- Side wall of the chamber under a granulator's deck, in which a screen hangs in a hinged cradle. Two per machine, 400 a year.
- Datum: y from the rotor axis, z from the floor; inner faces at x ±152.
- It hangs from the deck's underside at z 465. A rear plate joins it at y 212 to 218.
- The cradle turns on a 12 mm rod at y 195, z 450. Scrap jammed at one side of the screen can load one rod end with up to 2,500 N, downward.
- On the left only, a sprung 6 mm pin at y −210, z 440 holds the cradle up while its clamp is off: 150 N.
- The cradle's front wall shuts at y −188. Ahead of y −195 the cradle has a ledge up to z 393, out to x ±173.5.
- A sheet guide is screwed under the wall's lower edge, at z 380, with three M5 at y −150, 10 and 170.

The M5 screws go into the plate's lower edge, and this sets the thickness: 12 mm leaves 3.5 on each side of the thread. The rod hardly matters, since 2,500 N on 12 x 12 mm is 17 MPa.

The plate runs from y −188 to 218. It can't simply be longer at the front, because the cradle's ledge lies there. But the catch pin needs metal at y −210, so a small ear reaches forward to y −225, above z 425 only. That is 32 clear of the ledge.

Both sides are the same laser-cut piece of S235, which welds well to the deck. The right one has a catch hole that stays empty, and one drawing serves for both. Rod and catch holes, 12.2 and 6.6, are drilled through both walls after welding, so that they line up.

CAD program (build123d, mm):

```python
"""Screen side. y and z are the brief's; x starts at the plate's left face, which lies at 152 on the right wall and at -164 on the left."""

from math import acos, sin, tan
from build123d import *

PITCH = {4: 0.7, 5: 0.8, 6: 1, 8: 1.25, 10: 1.5, 12: 1.75, 14: 2, 16: 2, 20: 2.5}
TAP_DRILL = {4: 3.3, 5: 4.2, 6: 5, 8: 6.8, 10: 8.5, 12: 10.2, 14: 12, 16: 14, 20: 17.5}
DRILL_POINT = 0.3  # length of a drill's cone, in diameters
BASE_TOP = 465
ROOF_Z = 380
DEFLECTOR_SCREW_Y = (-150, 10, 170)
SCREEN_SIDE_T = 12
SCREEN_SIDE_Y = (-188, 218)
PIVOT = (195, 450)
PIVOT_HOLE = 12.2
CATCH = (-210, 440)
CATCH_HOLE = 6.6
CATCH_EAR = 15


def rounded_corners(points):
    """For each corner (u, v) or (u, v, radius), its point or the three points of its arc."""
    corners, arcs = [Vector(*p[:2]) for p in points], []
    for k, (point, here) in enumerate(zip(points, corners)):
        radius = point[2] if len(point) > 2 else 0
        if not radius:
            arcs.append([here])
            continue
        back, on = (corners[k - 1] - here).normalized(), (corners[(k + 1) % len(points)] - here).normalized()
        half = acos(back.dot(on)) / 2
        leg = radius / tan(half)
        arcs.append([here + back * leg, here + (back + on).normalized() * (radius / sin(half) - radius), here + on * leg])
    return arcs


def outline(points):
    """A face from corners (u, v) or (u, v, radius)."""
    arcs, edges = rounded_corners(points), []
    for arc, following in zip(arcs, arcs[1:] + arcs[:1]):
        if len(arc) == 3:
            edges.append(Edge.make_three_point_arc(*arc))
        if (following[0] - arc[-1]).length > 1e-6:
            edges.append(Edge.make_line(arc[-1], following[0]))
    return Face(Wire(edges))


def rect(u0, u1, v0, v1, radius=0):
    return outline([(u0, v0, radius), (u1, v0, radius), (u1, v1, radius), (u0, v1, radius)])


def discs(d, *centres):
    return [Pos(*c) * Face(Wire.make_circle(d / 2)) for c in centres or [(0, 0)]]


def pad(axis, sketch, start, end, mode=Mode.ADD, frame=Location()):
    """Extrudes a sketch along an axis; it is drawn in (y, z) for X, (x, z) for Y and (x, y) for Z."""
    plane, way = {"X": (Plane.YZ, 1), "Y": (Plane.XZ, -1), "Z": (Plane.XY, 1)}[axis]
    plane = Plane(frame * plane.offset(way * start).location)
    faces = sketch if isinstance(sketch, list) else [sketch]
    extrude([plane.location * face for face in faces], amount=way * (end - start), dir=plane.z_dir, mode=mode)


def cut(axis, sketch, start, end, frame=Location()):
    pad(axis, sketch, start, end, Mode.SUBTRACT, frame)


def blind_threads(d, depth, places):
    """Tapped holes that run down from the places; the core is drilled three pitches deeper."""
    core, floor = TAP_DRILL[d] / 2, -depth - 3 * PITCH[d]
    section = Plane.XZ.location * outline([(0, 0), (d / 2, 0), (d / 2, -depth), (core, -depth), (core, floor), (0, floor - DRILL_POINT * TAP_DRILL[d])])
    for place in places:
        revolve(place * section, Axis.Z.located(place), mode=Mode.SUBTRACT)


def at(x, y, z, way):
    """A place whose z points along way."""
    return Plane((x, y, z), x_dir=(0, 1, 0) if way[0] else (1, 0, 0), z_dir=way).location


DOWN = (0, 0, -1)

ear = CATCH[0] - CATCH_EAR, CATCH[1] - CATCH_EAR
with BuildPart() as p:
    pad("X", rect(*SCREEN_SIDE_Y, ROOF_Z, BASE_TOP), 0, SCREEN_SIDE_T)
    pad("X", outline([(SCREEN_SIDE_Y[0], BASE_TOP), (ear[0], BASE_TOP), (*ear, CATCH_EAR), (SCREEN_SIDE_Y[0], ear[1])]), 0, SCREEN_SIDE_T)  # takes the cradle's catch
    cut("X", discs(PIVOT_HOLE, PIVOT) + discs(CATCH_HOLE, CATCH), 0, SCREEN_SIDE_T)
    blind_threads(5, 11, [at(SCREEN_SIDE_T / 2, y, ROOF_Z, DOWN) for y in DEFLECTOR_SCREW_Y])

result = p.part
```
